An air piston of 39.6 mm must not touch its 40 mm anodised aluminium bore, though gear teeth press it sideways with up to 900 N. A ring near its end is to carry that load. On the piston it sits on a step 35.95 mm across, between two shoulders 8.2 mm apart, one of which comes off for fitting. The piston slides at 55 mm/s over 55 mm, with little grease, between 5 and 50 °C. The lip seal beside it does the sealing. A year's drives take 1,600 rings.

The ring needs low friction on anodised aluminium and must not scratch it, so it is acetal, turned from rod.

Its outside is 39.92 mm and its inside 36. With the play at both faces, the piston can shift 0.065 mm from the bore's centre, well inside the 0.2 mm at which metal would touch. At 8 mm long, with 0.3 mm chamfers, it carries 900 / (39.9 × 7.4) = 3.0 MPa, and it keeps 0.2 mm of end play.

Acetal grows about 0.1 mm per metre and degree. Over 30 degrees the 125 mm circumference gains nearly 0.4 mm, which would close the play in the bore. A 2 mm slit takes up that growth. Air may pass through it, since the ring doesn't seal.

CAD program (CadQuery, mm):

```python
"""Guide ring."""

import cadquery as cq

SEAM = 0.3  # chamfer on the ring's four edges
GUIDE_ID = 36
GUIDE_OD = 39.92
GUIDE_L = 8
GUIDE_SLIT = 2  # lets the acetal grow with heat


def ring(inside, outside, length, lead=0):
    """A plain ring that stands on z = 0, with all four edges chamfered."""
    part = cq.Workplane("XY").circle(outside / 2).circle(inside / 2).extrude(length)
    if lead:
        part = part.edges("%CIRCLE").chamfer(lead)
    return part


slit = cq.Workplane("XY").box(GUIDE_OD, GUIDE_SLIT, GUIDE_L, centered=(False, True, False))

result = ring(GUIDE_ID, GUIDE_OD, GUIDE_L, SEAM).cut(slit)
```
